Design the nut that holds a ball screw in its thrust bearings, at the bottom of a powered prosthetic knee.

The lower face of the inner ring is zero, up is positive. The ring is 15 mm in the bore and about 21 mm across outside; the outer ring next to it stands still and must not be touched. The screw's end has an M8 × 1 thread from −4.5 to +7. Round it, inside the bearing, is a sleeve that starts at +0.5 and has a well 11.5 mm across and 5 mm deep.

Below the bearing there is a closed recess, 24 mm across and 5.3 mm deep. It is open during assembly, when a flat spanner comes in from the side, below the frame round the bearing, which ends at −1.5.

In a stumble the screw pulls upward with 4.8 kN, all of it through this nut. It spins at up to 3,800 rpm and reverses twice a stride. Twelve a year.

The nut has little height below the bearing but needs a good length of thread. So it grows upward: a nose 11 mm across and 5 mm long runs on into the sleeve's well. The M8 × 1 thread is then 9 mm long instead of 4, and 4.8 kN shears it at only about 4,800/(π × 8 × 9 × 0.8), or 27 MPa.

The flange is 20 mm across, so it bears on the inner ring alone, and 4 mm thick, which leaves 1.3 mm to the recess's floor.

Two flats, 17 mm apart, take a thin spanner. They stop 1.7 mm short of the bearing, so the face that presses on the ring stays a full circle, and the spanner passes 0.2 mm below the frame.

Face and thread are cut in one chucking, because a face out of square would tilt the ring and bend the screw. The material is stainless 303, and thread lock holds the nut against the reversals.

The part in build123d (millimetres):

```python
"""Bearing locknut, nose up. Zero is its own lower face; the inner ring's lower face lies at z = 4."""

from build123d import *

JOURNAL_D = 8
COLLAR_D, LOCKNUT_T, LOCKNUT_AF, LOCKNUT_RIM = 20, 4, 17, 1.7
LOCKNUT_NOSE = (11, 5)
LOCKNUT_L = LOCKNUT_T + LOCKNUT_NOSE[1]
HANDS = (1, -1)
LOW = (Align.CENTER, Align.CENTER, Align.MIN)


def slab(xs, ys, zs):
    return Solid.make_box(*(abs(b - a) for a, b in (xs, ys, zs)), Plane((min(xs), min(ys), min(zs))))


with BuildPart() as nut:
    Cylinder(COLLAR_D / 2, LOCKNUT_T, align=LOW)
    Cylinder(LOCKNUT_NOSE[0] / 2, LOCKNUT_L, align=LOW)
    Cylinder(JOURNAL_D / 2, LOCKNUT_L, align=LOW, mode=Mode.SUBTRACT)  # M8 x 1, set with thread lock
    add([slab((hand * LOCKNUT_AF / 2, hand * COLLAR_D), (-COLLAR_D, COLLAR_D), (0, LOCKNUT_T - LOCKNUT_RIM)) for hand in HANDS], mode=Mode.SUBTRACT)

result = nut.part
```
